We need the carrying half of the insulating case for a single-pole 40 A, 6 kA circuit breaker, 2,000,000 a year; the works are laid into it from above, and a matching half closes it at mid-width to fill one 18 mm module, 90 long with a 45 wide front. Measured forward from the face of a 35 mm top-hat rail (lips 1 thick, one held by a sprung catch) and sideways from its centre, it carries the toggle (60, −12.5; bore 4.2, swing 96°), signal lever (59, 12.3) and flag (51.5, 0.8), both with 2.6 bores, and 2 mm pins for contact carrier (43.5, 11.5) and armature (38, −20.3). It also holds two 8 × 11 terminal cages at ±35.5 against 2.5 N m, and thirteen arc plates, 22 × 11 at 1.8 pitch, centred at (16.4, −12), whose hot gas must leave at the rear, away from user and terminals.

This half case lies against arcs and hot terminals, so it is hot-pressed in melamine, which does not melt. Polyamide would be tougher but softens there.

Axles and ribs rise from a 1.5 mm side wall with 0.5° draft. The terminal mouths, toggle slot, window, gas outlets and screwdriver holes all lie across the joint at mid-width, so they open with the tool and need no side cores.

The rail recess is 35.4 wide. A fixed hook reaches 1.4 behind a centred lip, with a 1.3 slot for the 1 mm lip, and a groove opposite guides the sprung catch.

The toggle turns on a 4 mm axle moulded with the wall, and the flanks of its slot are its two stops. Signal lever and flag get 2.4 mm posts.

A partition shuts the nearer terminal off from the arc. Gas passes behind the plates to three 2 mm slots in the rear face, and twelve small teeth stand behind the gaps between the plates.

The model, in CadQuery:

```python
"""Base. The rail's face is x = 0 and forward is -x; y runs sideways from the rail's centre. The outer face is z = 0, the joint z = 9."""

import cadquery as cq
from math import atan2, copysign, cos, degrees, radians, sin, tan

WIDTH, END, NOSE = 18, 45, 22.5
FRONT, SHOULDER, REAR = -64, -44, 5.5
WALL, RIB, DRAFT, PLAY = 1.5, 1.4, 0.5, 0.2
MID = WIDTH / 2
SEAT, HOOK, LIP_SLOT = 17.7, 16.1, 1.3  # rail EN 60715 TH35
BACK, NEAR_WALL, TRACK_Z, TRACK_X, TRACK_END = -2.55, -42.6, 3.1, 3.8, -41.5
TONGUES = [((BACK + 0.02, -1.25, -24, 22), 13), ((-55, -46, 0.1 - NOSE, WALL - NOSE - 0.1), 10)]  # overlap the cover
NOSE_RIVET, RIVETS = (-60.5, 19), [(-40.3, 27.9), (-40.3, -27.9), (-5.2, 35), (-5.2, -35)]
RIVET_D = 2
RIVET_HEAD = (3.2, 0.3)
RIVET_SINK, RIVET_BOSS, SLEEVE_D, SLEEVE_L = 3.5, 6.8, 4.5, 3  # the rivets by the terminals are sunk, and sleeved across the joint
PARTITION, VENTS, VENT_W = -26.1, (-40.2, -36.8, -33.4), 2  # the wall between arc gas and near terminal; the outlets in the rear face
WINDOW = (3.4, 6.9)
WINDOW_H = 6
PIN_D = 2
SHORT_PIN_L = 8
PIN_Z = 2
ANCHOR_END = 3.7
LEAD_IN = 0.6
BORE, PIN_SEAT = PIN_D + 0.15, PIN_D + 0.1
BOSS_D, POST_D, PEG_D, AXLE_TOP = 4.8, 2.4, 2, 11.5


def polar(radius, angle):
    return cq.Vector(radius * cos(radians(angle)), radius * sin(radians(angle)), 0)


def bearing(vector):
    return degrees(atan2(vector.y, vector.x))


TOGGLE, PIVOT, SIGNAL, FLAG = cq.Vector(-60, -12.5), cq.Vector(-43.5, 11.5), cq.Vector(-59, 12.3), cq.Vector(-51.5, 0.8)
SWING = 96
DRUM_ROOM = 13.2
NECK = 2.6
AXLE_D = 4
LEVER_OFF = 180 + SWING / 2
TOGGLE_ANCHOR = polar(7.6, 55)
THERMAL_EYE = cq.Vector(6.3, 2)
SPRING_EYE, SPRING_FOOT = cq.Vector(-3.7, -4.3), cq.Vector(-50.4, -9.5)
CARRIER_R, STOP_R, STOP_FINGER = 10.5, 8.3, (65, 83)  # the braid leaves the carrier between its shield and this finger
FLAG_HUB = 6
CARRIER_Z = (4.5, 6.5)
LATCH_Z = (12, 14)
DRUM_Z = (5, 14)
THERMAL_D = 1
THERMAL_L, THERMAL_PULL = 9, 2.2  # the link stays at the bimetal and the trip lever has the lost motion
COIL = cq.Vector(-37.75, -14.5, MID)
COIL_R = 5.25
TAIL_Z = 6
TAIL_RUN = 9
TAIL_ANGLE = 45
TAIL = cq.Location(cq.Vector(COIL.x + COIL_R, COIL.y - TAIL_RUN, 0), cq.Vector(0, 0, 1), TAIL_ANGLE - 90)
TAIL_WAY, TAIL_GATE = 5.6, (6.2, 8.5)  # where it crosses the partition
ARMATURE = cq.Vector(-38, -20.3)
ARMATURE_T = 5
RETURN_POST, RETURN_ANCHOR = cq.Vector(-51.5, -16.05), polar(4.6, 247)
ARMATURE_HOOK = (-5.9, -3.7)
STRIP_T = 1
STRIP_W = 6
YOKE_T = 1.2
STRIP_Z = MID - STRIP_W / 2
YOKE_X = -30.4
YOKE_FOOT = ARMATURE.y - 3.5
RUNNER_PATH = [(-3.1, -23), (-3.1, 3.5, 3), (-13, 16, 3), (-23.5, 16, 1.2), (-23.5, 20, 1.2), (-13, 22.7, 3), (-5, 23.4, 1.2), (-5, 29.5)]
ADJUSTER_Y = 27.2
ADJUSTER_D = 3
NUT_X = -1.8
NUT_T = 2.4
SEAL_D = ADJUSTER_D + 2 * PLAY
PLATES = 13
PLATE_PITCH = 1.8
PLATE_L = 22
PLATE_H = 11
STACK = cq.Vector(-16.4, -12, MID)
COMB_Y, COMB_Z = STACK.y - (PLATE_L + RIB + PLAY) / 2, 4.4
TERMINAL_Y, CAGE_X, CAGE_L, CAGE_H, CAGE_W, CAGE_T = 35.5, -26, 17, 11, 8, 2
CAGE_LIP = (1.2, 0.6)  # staked over the nut
BAY, MOUTH, SILL = (31.3, 41.1), (-18, -11), MID - CAGE_H / 2 + CAGE_T  # the IP2X finger enters the 7 x 7 mouth by 2.3
REBATE_X, REBATE_Y = (SHOULDER + WALL, MOUTH[0] - WALL), 43  # the cover overlaps the far end wall
SADDLE_X = -40.9
DRIVER_D = 6.2
FENCE_X = -23.7
FENCE_Y = (16, 20)
RELEASE = 2
GRIP = (-43, -24)
STRAP_T, STRAP_R, STRAP_GAP = 0.7, 9, 8
GUIDE_X, GUIDE_Y, GRIP_GUIDE = 1.5, (-30, -19.2), -43.6  # tongues of catch and grip, which run in grooves of both shells
OPENING_SPRING = (0.7, 4.2)
OPENING = PIVOT + SPRING_EYE - SPRING_FOOT
CRADLE = cq.Location(SPRING_FOOT + OPENING.normalized() * ((PIN_D + OPENING_SPRING[0]) / 2),
                     cq.Vector(0, 0, 1), bearing(OPENING))  # of the pin that it hooks on


# A face is a list of its corners, counter-clockwise. Each has the centre and radius of its arc,
# the bearing of the outward normal before it, and the turn that the edge makes there.
def outline(*points):
    """A face through these corners; a third number is the corner's radius."""
    spots = [cq.Vector(*p[:2]) for p in points]
    radii = [sum(p[2:]) for p in points]
    if sum(a.cross(b).z for a, b in zip(spots, spots[1:] + spots[:1])) < 0:
        spots.reverse()
        radii.reverse()
    corners = []
    for i, (spot, radius) in enumerate(zip(spots, radii)):
        before, after = spot - spots[i - 1], spots[(i + 1) % len(spots)] - spot
        turn = degrees(atan2(before.cross(after).z, before.dot(after)))
        normal = bearing(before) - 90
        centre = spot - polar(copysign(radius, turn) / cos(radians(turn / 2)), normal + turn / 2)
        corners.append((centre, radius, normal, turn))
    return corners


def band(path, width):
    """A face of even width along a path."""
    spots = [cq.Vector(*p[:2]) for p in path]
    runs = [bearing(b - a) for a, b in zip(spots, spots[1:])]
    left, right = [], []
    for spot, p, before, after in zip(spots, path, runs[:1] + runs, runs + runs[-1:]):
        turn = (after - before + 180) % 360 - 180
        side = polar(width / 2 / cos(radians(turn / 2)), before + turn / 2 + 90)
        radius, shift = sum(p[2:]), copysign(width / 2, turn)
        left.append((*(spot + side).toTuple()[:2], radius - shift if radius else 0))
        right.append((*(spot - side).toTuple()[:2], radius + shift if radius else 0))
    return outline(*left, *reversed(right))


def disc(centre, diameter):
    return [(cq.Vector(centre), diameter / 2, 0, 360)]


def pad(x0, x1, y0, y1):
    return outline((x0, y0), (x1, y0), (x1, y1), (x0, y1))


def bar(start, end, width):
    start, end = cq.Vector(start), cq.Vector(end)
    angle = bearing(end - start)
    return [(end, width / 2, angle - 90, 180), (start, width / 2, angle + 90, 180)]


def ring(face, z, inset):
    """For each corner of the inset face its point, or the start, middle and end of its arc."""
    spots = []
    for centre, radius, normal, turn in face:
        if radius:
            reach, angles = copysign(radius, turn) - inset, (normal, normal + turn / 2, normal + turn)
        else:
            reach, angles = -inset / cos(radians(turn / 2)), (normal + turn / 2,)
        spots.append([centre + polar(reach, angle) + cq.Vector(0, 0, z) for angle in angles])
    return spots


def cap(spots):
    """The flat end of a prism."""
    edges = []
    for i, arc in enumerate(spots):
        edges.append(cq.Edge.makeLine(spots[i - 1][-1], arc[0]))
        if len(arc) == 3:
            edges.append(cq.Edge.makeThreePointArc(*arc))
    return cq.Face.makeFromWires(cq.Wire.assembleEdges(edges))


def rounding(corner, root, tip, inset):
    """The conical face at a rounded corner of a prism."""
    centre, radius, normal, turn = corner
    end_radius = radius - inset if turn > 0 else radius + inset
    (z0, r0), (z1, r1) = sorted([(root, radius), (tip, end_radius)])
    axis = cq.Vector(0, 0, 1)
    wedge = cq.Solid.makeCone(r0, r1, z1 - z0, centre + axis * z0, axis, abs(turn))
    wedge = wedge.rotate(centre, centre + axis, normal if turn > 0 else normal + turn + 180)
    return next(f for f in wedge.Faces() if f.geomType() == "CONE")


def prism(face, root, tip, taper=DRAFT):
    """A face extruded from one height to another, narrowing by the draft."""
    height = abs(tip - root)
    inset = height * tan(radians(taper))
    centre, radius, _, turn = face[0]
    if turn == 360:
        foot, axis = centre + cq.Vector(0, 0, root), cq.Vector(0, 0, tip - root)
        if taper:
            return cq.Solid.makeCone(radius, radius - inset, height, foot, axis)
        return cq.Solid.makeCylinder(radius, height, foot, axis)
    feet, heads = ring(face, root, 0), ring(face, tip, inset)
    faces = [cap(feet), cap(heads)]
    for i, corner in enumerate(face):
        flank = [feet[i - 1][-1], feet[i][0], heads[i][0], heads[i - 1][-1]]
        faces.append(cq.Face.makeFromWires(cq.Wire.makePolygon(flank, close=True)))
        if corner[1]:
            faces.append(rounding(corner, root, tip, inset))
    return cq.Solid.makeSolid(cq.Shell.makeShell(faces))


def sector(inner, outer, start, end, root, tip):
    """A part of a drafted ring around the origin."""
    wedge = outline((0, 0), polar(2 * outer, start).toTuple(), polar(2 * outer, end).toTuple())
    hole = prism(disc((0, 0), 2 * inner), root, tip, -DRAFT)
    return prism(disc((0, 0), 2 * outer), root, tip).cut(hole).intersect(prism(wedge, root, tip))


def cone(centre, diameter, root, tip):
    """A lead-in of 45 degrees."""
    return prism(disc(centre, diameter), root, tip, 45)


def group(solids):
    return cq.Workplane("XY").newObject(solids)


def shell():
    """What base and cover share, with the outer face on z = 0. A pocket is a face and its floor, a rib a face and its top."""
    plan = outline((SHOULDER, -END), (3, -END, 1), (REAR, -41.2), (REAR, -29), (3, -26), (3, -SEAT), (0, -SEAT), (0, SEAT),
                   (LIP_SLOT, SEAT), (LIP_SLOT, HOOK), (REAR, HOOK, 1), (REAR, 29), (3, END, 1), (SHOULDER, END, 1), (SHOULDER, NOSE),
                   (FRONT, NOSE, 1), (FRONT, 0.3 - NOSE, 3), (-57, 0.3 - NOSE), (-56.5, -NOSE), (SHOULDER, -NOSE))
    drum = disc(TOGGLE, DRUM_ROOM + 2 * RIB)
    front, shoulder, nose, bay = FRONT + WALL, SHOULDER + WALL, NOSE - WALL, BAY[0] - RIB
    boss_x, boss_y, behind = RIVETS[0][0] + RIVET_BOSS / 2 + PLAY, RIVETS[0][1] - RIVET_BOSS / 2, PARTITION - RIB
    chamber = outline((front, -nose, 1.5), (shoulder, -nose), (shoulder, -boss_y), (boss_x, -boss_y), (boss_x, -bay), (-30, -bay),
                      (-26.2, PARTITION), (BACK, PARTITION), (BACK, 22.5), (NUT_X - RIB, 23.5), (NUT_X - RIB, bay), (boss_x, bay),
                      (boss_x, boss_y, 3), (shoulder, boss_y), (shoulder, nose), (-57.8, nose, 1), (-57.8, 16.3, 2.7), (front, 16.3, 1))
    apex = TOGGLE + cq.Vector(NECK / 2 / polar(1, SWING / 2).y, 0)
    lever_gap = outline(*[p.toTuple() for p in (apex, apex + polar(16, LEVER_OFF - SWING), apex + polar(16, LEVER_OFF))])
    step, bed, cage_end = GRIP[1] + PLAY, STRAP_T + 0.1 - END, CAGE_X + CAGE_L + PLAY
    track = outline((-46, NEAR_WALL), (-46, -47), (-3.2, -47), (-3.2, -43.7), (-1, -43.7), (0.9, TRACK_END), (TRACK_X, TRACK_END),
                    (TRACK_X, -30), (7, -30), (7, -17), (0, -17), (0, bed, STRAP_R), (step, bed), (step, NEAR_WALL))
    duct = outline((-7, -25), (-7, -30), (-1.65, -32.7, 3), (-1.65, -36.5), (1, -39), (1, behind), (BACK - PLAY, behind), (BACK - PLAY, -25))
    pockets = [(chamber, WALL), (disc(TOGGLE, DRUM_ROOM), WALL), (track, TRACK_Z),
               (pad(0, GUIDE_X + PLAY, GUIDE_Y[0] - RELEASE, GUIDE_Y[1]), WALL),  # guides the rail catch and stops it both ways
               (pad(shoulder, step, GRIP_GUIDE - PLAY, NEAR_WALL), WALL),  # holds the grip against the case
               (lever_gap, DRUM_Z[0] - PLAY),  # its flanks are the toggle's stops
               (pad(FRONT - 1, front + 1, *WINDOW), MID - WINDOW_H / 2),
               (pad(0.3, REAR - RIB, SEAT + RIB, 23.1), WALL),  # core in the rail hook
               (outline((0.5, 31.5, 1), (3.6, 31.5, 1), (1.7, END - WALL), (BACK, END - WALL), (BACK, 39), (0.5, 36)), WALL),
               (duct, MID - STRAP_GAP / 2),  # arc gas passes the near rivet and leaves between the straps, away from the terminal
               *[(pad(3, 7, y, y + VENT_W), 6.5) for y in VENTS],
               (outline((-29, -31.9), (-24.6, behind), (cage_end - PLAY, behind), (cage_end - PLAY, -31.9)), 5),  # for the conductor's end
               (pad(NUT_X - 0.1, NUT_X + NUT_T + 0.03, ADJUSTER_Y - 2.85, ADJUSTER_Y + 2.85), 5.7)]
    ribs = [(outline((-32.3, 4.2), (-32.3, -1.2), (-30.2, -1.2), (-30.2, 1), (-27.5, 2.5), (-27.5, 4.2)), MID),
            (pad(-5.5, -2, COMB_Y - RIB / 2, COMB_Y + RIB / 2), MID),
            *[(bar((-28.5, y), (-4, y), RIB), COMB_Z) for y in (COMB_Y, 2 * STACK.y - COMB_Y)]]
    for side in (1, -1):  # terminal bays
        inner, outer, lip = side * BAY[0], side * BAY[1], side * (TERMINAL_Y + CAGE_W / 2 + PLAY)
        cage_stop = CAGE_X - CAGE_LIP[0] - 0.1
        pockets += [(pad(SADDLE_X - 0.05, cage_end, inner, outer), WALL), (pad(*MOUTH, lip, side * (END + 1)), SILL)]
        ribs += [(pad(CAGE_X, -21, lip, outer + side), SILL), (pad(-14, -8, lip, outer + side), SILL),
                 (pad(cage_stop - RIB, cage_stop, side * 34, outer + side), 4.8)]
    pockets.append((pad(-25, -12, bay - 1, BAY[0] + 1), SILL))
    rivet_holes = []
    for rivet, sink in [(NOSE_RIVET, WALL)] + [(rivet, RIVET_SINK) for rivet in RIVETS]:
        rivet_holes += [prism(disc(rivet, RIVET_D + PLAY), MID, 0), prism(disc(rivet, RIVET_HEAD[0] + 0.3), 0, sink)]
    driver_holes = (cq.Workplane("YZ", origin=(SHOULDER, 0, 0))
                    .pushPoints([(TERMINAL_Y, MID), (-TERMINAL_Y, MID)])
                    .circle((DRIVER_D + PLAY) / 2)  # screwdriver holes
                    .extrude(SADDLE_X - SHOULDER))
    adjuster_hole = (cq.Workplane("YZ", origin=(REAR, 0, 0))
                     .center(ADJUSTER_Y, MID).circle(SEAL_D / 2).extrude(-10))
    return (cq.Workplane("XY")
            .union(group([prism(face, WALL, end) for face in (plan, drum) for end in (MID, 0)]))
            .cut(group([prism(face, MID, floor) for face, floor in pockets]))
            .union(group([prism(face, WALL, top) for face, top in ribs]))
            .cut(group(rivet_holes))
            .cut(driver_holes)
            .cut(adjuster_hole))


def seats(play):
    """The ribs on which the strips, the stack and the cages lie; those of the cover stay short by the play."""
    strip, rim, deep = STRIP_Z - play, STRIP_Z + 1.2, MID - PLATE_H / 2 - play
    lips = band([(-8, 9.7), RUNNER_PATH[2], (-21.5, 16)], 3 * RIB)  # they pinch the runner, which carries the bimetal
    groove = band([RUNNER_PATH[1][:2], RUNNER_PATH[2], RUNNER_PATH[3][:2]], STRIP_T + 0.06)
    ribs = [(pad(-29.8, -28.5, -23, -3), strip), (pad(-34, -26, 4.1, 5.5), strip),
            (pad(-4.3, -2, -23.5, 3), strip), (bar((-4, 4.6), (-8.5, 10.3), RIB), strip),
            *[(bar((-29, STACK.y + y), (-4, STACK.y + y), RIB), deep) for y in (-8, 8)],
            *[(pad(x, x + RIB, side * (BAY[0] - 1), side * (BAY[1] + 1)), deep) for x in (-23, -14) for side in (1, -1)]]
    return [prism(face, WALL, top) for face, top in ribs] + [prism(lips, WALL, rim).cut(prism(groove, rim, strip))]


guide, tooth = PIVOT + THERMAL_EYE + cq.Vector(0, THERMAL_L), prism(pad(-0.45, 0.45, -0.6, 0.6), COMB_Z, COMB_Z + 1.2, 5)
stop, anchor, screen_top = ARMATURE.x + ARMATURE_HOOK[0] - RIB / 2, TOGGLE + TOGGLE_ANCHOR, LATCH_Z[0] - 0.3
screen = [(-52.5, -12.3), (-45.6, -12.3, 2.5), (-45.6, -4.5, 2), (stop, -2, 2), (stop, 5.9, 1.7), (-40.7, 5.9)]
bosses = [(PIVOT, CARRIER_Z[0] - 0.1), (ARMATURE, MID - ARMATURE_T / 2 - 0.1)]
low, high = ANCHOR_END - SHORT_PIN_L - 0.05, ANCHOR_END + 0.05
cradle = outline(*[(x, y, 1.3) for x, y in ((-2.4, low - 1.3), (2.4, low - 1.3), (2.4, high + 1.2), (-2.4, high + 1.2))])
cradle_slots = [(pad(-BORE / 2, BORE / 2, low, high), MID - PIN_D / 2), (pad(-3, 3, -2.25, 2.25), 6.5), (pad(-3, 3, 0, 6), MID + PIN_D)]
posts = [(disc(TOGGLE, AXLE_D), AXLE_TOP), (disc(SIGNAL, POST_D), AXLE_TOP), (disc(FLAG, POST_D), FLAG_HUB + 0.6),  # axles
         (disc(RETURN_POST, 3.3), 10.5), (disc(RETURN_POST + RETURN_ANCHOR, PEG_D), 4.5), (disc(anchor, PEG_D), 7.5),  # spring seats
         (bar(*[(FENCE_X, y) for y in FENCE_Y], RIB), STRIP_Z - PLAY),  # keeps the braid off the runner, which would shunt the bimetal
         (pad(YOKE_X - 2, YOKE_X - YOKE_T / 2 - 0.1, -22, -3), 4.5),  # holds the yoke against the magnet's pull
         (pad(ARMATURE.x, YOKE_X - 1, PARTITION, YOKE_FOOT - YOKE_T / 2 - 0.1), 4.5),  # and its foot
         (band(screen, RIB), screen_top), (bar((-41.6, 5.5), (-38.5, 2.5), RIB), 7.7),  # armature stop, which insulates it from the contact
         (outline((-48.6, -15.5, 0.7), (-45.2, -10.5, 0.3), (-45.2, -17.8, 0.7)), MID),  # its gusset
         (bar((-32, 8), (-21, 15.8), RIB), 3.8),  # barriers
         (bar((-9.5, 15), (-6, 10.5), RIB), 7), (bar((-6.5, 19), (-2, 14.5), RIB), 7),
         (pad(-34.8, -24, 26, 29.9), 12), (pad(-21, -12.5, 28.5, 29.9), 11)]  # heat screens
carrier_stop = sector(STOP_R, CARRIER_R + 0.3, STOP_FINGER[1], 96, WALL, CARRIER_Z[1]).moved(cq.Location(PIVOT))
carrier_barrier = sector(9.3, 9.3 + RIB, 95, 128, WALL, 7).moved(cq.Location(PIVOT))
tail_gate = prism(pad(*TAIL_GATE, 0.2 - TAIL_WAY / 2, TAIL_WAY / 2 - 0.2),
                  WALL, MID + TAIL_Z - 0.7).moved(TAIL)  # shuts the partition under the coil's tail
thermal_slot = pad(-0.7, 0.7, -THERMAL_D / 2, THERMAL_PULL + THERMAL_D / 2)
thermal_guide = prism(pad(-5.5, 2.6, -2, 4), WALL, 6.5).moved(cq.Location(guide)).cut(  # thermal link's guide
    prism(thermal_slot, WALL, 6.5, -DRAFT).moved(cq.Location(guide)),
    prism(disc(RIVETS[0], SLEEVE_D), WALL, 6.5, -DRAFT),
    prism(disc(PIVOT, 2 * (CARRIER_R + PLAY)), WALL, 6.5, -DRAFT))
hollows = [(pad(-33.3, -30, 25, 28.4), 12, WALL), (pad(-28, -25.4, 25, 28.4), 12, 10), (pad(*REBATE_X, REBATE_Y, END + 1), MID, SILL),
           (disc(RETURN_POST, 1.4), 10.5, 10.1), *[(disc(rivet, SLEEVE_D + 0.15), MID, MID - SLEEVE_L - PLAY) for rivet in RIVETS],
           *[(disc(mark, 2), MID, MID - PLAY) for mark in ((-8, 42), (1.8, -43.3))]]  # ejector marks
comb = (cq.Workplane("XY", origin=(STACK.x, COMB_Y, 0))  # comb behind the gaps of the stack
        .rarray(PLATE_PITCH, 1, PLATES - 1, 1)
        .eachpoint(lambda spot: tooth.moved(spot), True))

result = (
    shell()
    .union(group(seats(0)))
    .union(group([prism(face, WALL, top) for face, top in posts]
                 + [prism(disc(centre, BOSS_D), WALL, top) for centre, top in bosses]
                 + [carrier_stop, carrier_barrier, tail_gate, thermal_guide]))
    .union(group([cone(anchor, PEG_D - 0.12, 7.5, 7.5 + LEAD_IN)]))
    .union(group([prism(cradle, WALL, 13).moved(CRADLE)]))  # its high end screens the spring's pin from the coil
    .cut(group([prism(face, 13, floor).moved(CRADLE) for face, floor in cradle_slots]))
    .union(group([prism(pad(*sides), MID, top) for sides, top in TONGUES]))
    .cut(group([prism(*hollow) for hollow in hollows]))
    .cut(group([prism(disc(centre, PIN_SEAT), top, PIN_Z, 0) for centre, top in bosses]))
    .union(comb)
)
```
